- Job: an arm on the end carriage of a gantry robot's bridge. It tows the energy chain that lies in a trough beside the runway.
- Datum: the carriage's outer side face, and the carriage's underside.
- Carriage: flat 12 mm steel plate, 300 mm high from the underside up. The arm may be welded to it.
- Tow block: its top face lies 37 mm below the carriage's underside. It has four M6 threads, 30 mm apart along the runway and 240 mm apart outward, centred 290 mm from the side face.
- Load: the chain pulls up to 300 N either way along the runway, 130 mm below the block's top face. It reverses with every pass.
- Surroundings: cement dust and splashes.
- Quantity: six a year.

The chain pulls across the arm's length and also twists it, because it hangs below. A flat bar would be soft in both, so I fold a deep open channel from 4 mm mild steel sheet, 425 mm long.

The floor of the channel sits on the tow block, with four 6.6 mm holes. That puts it below the carriage's underside, where there is nothing to weld to. So the two flanges rise to 200 mm above the floor's underside and carry the weld on the side plate. They stand 206 mm apart. The pull's moment of 300 N x 290 mm becomes only about 420 N in each.

Sloping strips join floor and flanges, so there are four bends of 45 degrees. They are made from the outside in. The upper outer corners are cut off, and each flange has a 15 mm hole near the carriage. Edges are broken, since people reach past it for the cables.

CAD program (CadQuery, mm):

```python
"""Tow arm. Z runs outward from the carriage's side face; Y runs up from the floor's underside, which lies 37 below the carriage's underside."""

from math import pi, tan
import cadquery as cq

EDGE_BREAK = 0.3
TOW_L = 425
TOW_ARM = [(-88, 200), (-88, 42), (-48, 2), (78, 2), (118, 42), (118, 200)]  # the middle line of the bent sheet's section
TOW_ARM_T, TOW_ARM_R = 4, 5  # its thickness and inside radius
TROUGH_OUT = 290
TROUGH_BOLTS = (30, 240)
CHAIN_W = 300


def trough(line, out, r, length):
    """A solid trough whose sides lie out from the middle line, with its 45 degree bends rounded to r."""
    (x0, top), (_, y1), (x1, y0), (x2, _), (x3, _), _ = line
    shift = out * tan(pi / 8)
    return (
        cq.Workplane("XY")
        .polyline([
            (x0 - out, top),
            (x0 - out, y1 - shift),
            (x1 - shift, y0 - out),
            (x2 + shift, y0 - out),
            (x3 + out, y1 - shift),
            (x3 + out, top),
        ])
        .close()
        .extrude(length)
        .edges("|Z and (not >Y)")
        .fillet(r)
    )


def make_tow_arm(edge_break=EDGE_BREAK):
    height = TOW_ARM[0][1]
    t, r = TOW_ARM_T, TOW_ARM_R
    arm = trough(TOW_ARM, t / 2, r + t, TOW_L).cut(trough(TOW_ARM, -t / 2, r, TOW_L))

    corners = (
        cq.Workplane("YZ")
        .polyline([(height, TOW_L - 50), (height, TOW_L), (height - 50, TOW_L)])
        .close()
        .extrude(CHAIN_W, both=True)
    )
    arm = arm.cut(corners)

    # Where the cut faces meet the sheet's two sides: all edges but those across the sheet and the bend lines
    arm = (
        arm.edges()
        .filter(lambda e: all(abs(e.Length() - length) > 0.001 for length in (t, TOW_L)))
        .chamfer(edge_break)
    )

    trough_holes = (
        cq.Workplane("XZ")
        .center(0, TROUGH_OUT)
        .rarray(*TROUGH_BOLTS, 2, 2)
        .circle(6.6 / 2)
        .extrude(-t)
    )
    chain_holes = (
        cq.Workplane("YZ")
        .center(height - 20, 20)
        .circle(15 / 2)
        .extrude(CHAIN_W, both=True)
    )
    return arm.cut(trough_holes).cut(chain_holes)


result = make_tow_arm()
```
